This pin is the core of the moving half of a water drain valve in a compressed air filter. Counting down from the sealing face of the nitrile seal that is bonded round its upper end (5.6 mm across, widening to a 9 mm brim, 5.5 mm high in all), it takes a DIN 6799 clip of size 1.5 with its upper face at 18.1 mm, runs, when shut, between three ribs round a 2.3 mm circle from 6.6 to 16.6 mm and in a 2.3 mm hole from 19.1 to 20.8 mm, and is lifted by a cross button whose axis is then at 26.5 mm and whose 5.8 mm waist runs into a 25° cone, with 2.7 mm of stroke. Water and dirt surround it, 10 bar holds it shut with 11.3 N, the button must raise it at least 0.8 mm, and 30,000 are used each year.

Brass doesn't rust in standing water and heads well from wire. The stem is 2 mm, an easy slide in the 2.3 mm hole.

Its tip ends 23.1 mm below the sealing face. That leaves 0.3 mm to the resting button's cone, so the button can't prop the valve open, and the full stroke still lifts 2.7 × tan 25° − 0.3 = 0.96 mm. The tip is domed to 2 mm radius to ride up the cone. The cone pushes it sideways with about 7 N, 2.3 mm below the guide hole, which bends the stem with at most 50 MPa, even at the clip's groove.

The head is 4 mm across and 1 mm thick, small enough to upset from two diameters of wire. It starts 1.2 mm above the sealing face, so rubber surrounds it on all sides, and its edges are rounded to spare that rubber. Only the clip's groove, 1.5 mm in diameter and 0.45 mm wide, is turned.

CAD program (FreeCAD, mm):

```python
"""Poppet."""

import math
import FreeCAD as App
import Part
from FreeCAD import Vector

FLOOR_H = 7
BUTTON_H = 13.6
NECK_H = 28.5
SEAT_THREAD = 12
FLANGE_T = 3.5
LIP_H = 1.3
STEM_D, TIP_R, POPPET_LIFT, TIP_GAP = 2, 2, 1.5, 0.3
POPPET_D, POPPET_T, POPPET_R = 4, 1, 0.2  # its head
PAD_T = 1.2
PAD_SQUEEZE = 0.2
CLIP_GROOVE = 1.5
CLIP_GROOVE_W = 0.45
CLIP_T = 0.4
WAIST_D = 5.8
RAMP_ANGLE = 25
BOWL_Z = NECK_H
SEAT_Z = BOWL_Z + FLOOR_H
LIP_Z = SEAT_Z + FLANGE_T + LIP_H
POPPET_Z = LIP_Z - PAD_SQUEEZE + POPPET_LIFT  # vented, so the drain stands open
TIP_RISE = TIP_R * (1 / math.cos(math.radians(RAMP_ANGLE)) - 1)  # the round tip meets the ramp this far above the waist
STEM_L = LIP_Z - PAD_SQUEEZE - BUTTON_H - WAIST_D / 2 - TIP_RISE - TIP_GAP
CLIP_Z = SEAT_Z - SEAT_THREAD - CLIP_T
TIP_H = TIP_R - math.sqrt(TIP_R ** 2 - (STEM_D / 2) ** 2)


def make_poppet():
    """A headed pin with a domed tip; the origin is in the face of its seal."""
    groove_z = CLIP_Z - POPPET_Z
    outline = Part.makePolygon([
        Vector(STEM_D / 2, 0, TIP_H - STEM_L),
        Vector(STEM_D / 2, 0, groove_z),
        Vector(CLIP_GROOVE / 2, 0, groove_z),
        Vector(CLIP_GROOVE / 2, 0, groove_z + CLIP_GROOVE_W),
        Vector(STEM_D / 2, 0, groove_z + CLIP_GROOVE_W),
        Vector(STEM_D / 2, 0, PAD_T),
        Vector(POPPET_D / 2, 0, PAD_T),
        Vector(POPPET_D / 2, 0, PAD_T + POPPET_T),
        Vector(0, 0, PAD_T + POPPET_T),
        Vector(0, 0, -STEM_L),
    ])
    # the domed tip, from the axis out to the stem
    mid_x = STEM_D / 4
    mid_z = TIP_R - math.sqrt(TIP_R ** 2 - mid_x ** 2) - STEM_L
    tip = Part.Arc(
        Vector(0, 0, -STEM_L),
        Vector(mid_x, 0, mid_z),
        Vector(STEM_D / 2, 0, TIP_H - STEM_L),
    ).toShape()
    profile = Part.Face(Part.Wire(outline.Edges + [tip]))
    poppet = profile.revolve(Vector(0, 0, 0), Vector(0, 0, 1), 360)

    # both rims of the head and its joint with the stem
    head_edges = [e for e in poppet.Edges
                  if not e.Degenerated and isinstance(e.Curve, Part.Circle) and e.CenterOfMass.z > 0]
    return poppet.makeFillet(POPPET_R, head_edges)


result = make_poppet()
Part.show(result)
```
